A lift column stands beside a pedestal and is steadied by a smooth steel rod, Ø30 mm, that is bolted to the pedestal with 0.75 mm of play to each side. This part grips the rod's free end and ties it to the column. The column offers a flat pad, 40 mm wide and 60 mm high, with two M8 threads side by side at half its height, 20 mm apart. The rod runs square to the pad's face with its axis 36 mm above those threads, and ends 1 mm short of that face's plane. A cover passes 68 mm above the rod's axis. The arm on the column puts up to 600 N along the rod. The rod's length and the column's place vary by a millimetre or so, and the joint must not pull the column crooked. 100 a year.

A fixed joint would force the column to the rod's length. A split clamp takes the rod wherever it lies and is tightened last. The rod in the brief is too long for that: the pad's top edge is 6 mm below the rod's axis, so the pad stands behind the rod's lowest 9 mm, and if rod and column are each a millimetre out, the 1 mm gap is 1 mm too small and the rod pushes the column. The rod's designer is asked to shorten it by 2 mm, to end 3 mm short of the pad. That leaves 3 − 2 = 1 mm at worst, and the clamp, which needs no change for it, still holds 17 mm of the rod.

It is milled from an aluminium block, 52 wide, 84 high and 20 mm thick. The bore is finished before the 6.4 mm slit is cut, so it stays round. The walls beside the bore are 11 mm. One M8 screw crosses the slit 25 mm above the rod's axis. At 10 kN of preload, friction of 0.15 on two sides holds 2 × 0.15 × 10,000 = 3 kN, five times the load. Its thread runs 23 mm deep into the far jaw, since aluminium needs the length.

Two 9 mm holes below the bore take the M8 screws to the pad, with 0.5 mm of play to each side. Together with the 0.75 mm at the rod's bolt, that lets the clamp settle on a rod up to 1.25 mm off before all three are tightened.

The model, in CadQuery:

```python
"""Locking piece. A split clamp round the rod, which lies on the z axis; y points up, and the face on z = 0 lies on the column's pad, where two screws below the rod hold it."""

import cadquery as cq

CLEAR = {3: 3.4, 4: 4.5, 5: 5.5, 6: 6.6, 8: 9.0, 10: 11.0, 12: 13.5}
LOCK_W, LOCK_T, LOCK_SLIT, LOCK_BOLTS, LOCK_ROD_Z, LOCK_PINCH = 52, 20, 6.4, 20, 36, 26
FEED_D = 30

clamp = (
    cq.Workplane("XY")
    .center(0, (LOCK_PINCH - LOCK_ROD_Z - 4) / 2)
    .rect(LOCK_W, LOCK_PINCH + LOCK_ROD_Z + 22)
    .extrude(LOCK_T)
    .edges("|Z")
    .fillet(4)
)

bore = cq.Workplane("XY").circle(FEED_D / 2).extrude(LOCK_T)
slit = cq.Workplane("XY").center(0, LOCK_PINCH).rect(LOCK_SLIT, 2 * LOCK_PINCH).extrude(LOCK_T)
bolts = (
    cq.Workplane("XY")
    .pushPoints([(-LOCK_BOLTS / 2, -LOCK_ROD_Z), (LOCK_BOLTS / 2, -LOCK_ROD_Z)])
    .circle(CLEAR[8] / 2)
    .extrude(LOCK_T)
)
pinch_clear = (
    cq.Workplane("YZ", origin=(-LOCK_W / 2, LOCK_PINCH - 1, LOCK_T / 2))
    .circle(CLEAR[8] / 2)
    .extrude(LOCK_W / 2)
)
pinch_thread = (
    cq.Workplane("YZ", origin=(0, LOCK_PINCH - 1, LOCK_T / 2))
    .circle(8 / 2)
    .extrude(LOCK_W / 2)
)

result = clamp.cut(bore).cut(slit).cut(bolts).cut(pinch_clear).cut(pinch_thread)
```
